A cast robot-arm housing is closed by a plastic lid, and rain must stay out of the motor electronics beneath. You design the seal between them. Datum is the barrel's axis. The barrel is 120 mm outside and 112 inside, cut off on a plane that slants by 9°, so its rim is a slight ellipse of 120 x 121.5 mm. The lid stands hard on three screw bosses. Round its edge it is stepped back, which leaves a space 1.4 mm high from a diameter of 112.6 outward. The three M3 screws lie at a radius of 52.5 mm, inside that step. The seal shouldn't show beyond the barrel. Lids come off for service with the arm on the robot, so it must stay on the rim by itself. Each robot has two such housings; at ten robots that makes 20 a year.

The lid's bosses fix the closed height at 1.4 mm, so only the free thickness sets the squeeze. I take 2 mm foam, which is pressed by 30 % whoever tightens the screws.

The ring is cut by laser from sheet, 119.5 mm outside and 113 inside. That keeps it 0.25 mm inside the barrel's outer edge and clear of the lid's step at 112.6. The rim is 1.5 mm longer than wide, but a plain circle still lies on it, so I don't cut an ellipse that would have to be turned the right way. The screws pass inside the ring, so it has no holes of its own. But their heads sit in open recesses in the lid, and rain can creep under them, down the 3.4 mm holes and out between the bosses, behind the seal. The ring can't stop that, so each of the three screws gets a nylon sealing washer under its head, 3.2 x 6 x 0.5 mm, which fits the 6.5 mm recess. It lifts the head by 0.5 mm, and the M3 x 12 screw still reaches 7.5 mm into the housing. That takes six washers a robot, 60 a year. The ring is glued to the housing's rim and stays there when the lid comes off. The washers are bought, so the model below is the ring alone.

The part in CadQuery (millimetres):

```python
"""Medium lid gasket. It lies on z = 0, the housing's slanted rim, so its z is 9° off the barrel's axis."""

import cadquery as cq

GASKET_T = 2
GASKET_W = 3.5
d = 120

# Glued to the housing's rim. The lid's three screws pass inside it, each with a nylon sealing washer 3.2 x 6 x 0.5 under its head
result = cq.Workplane("XY").circle((d - 0.5) / 2).circle(d / 2 - GASKET_W).extrude(GASKET_T)
```
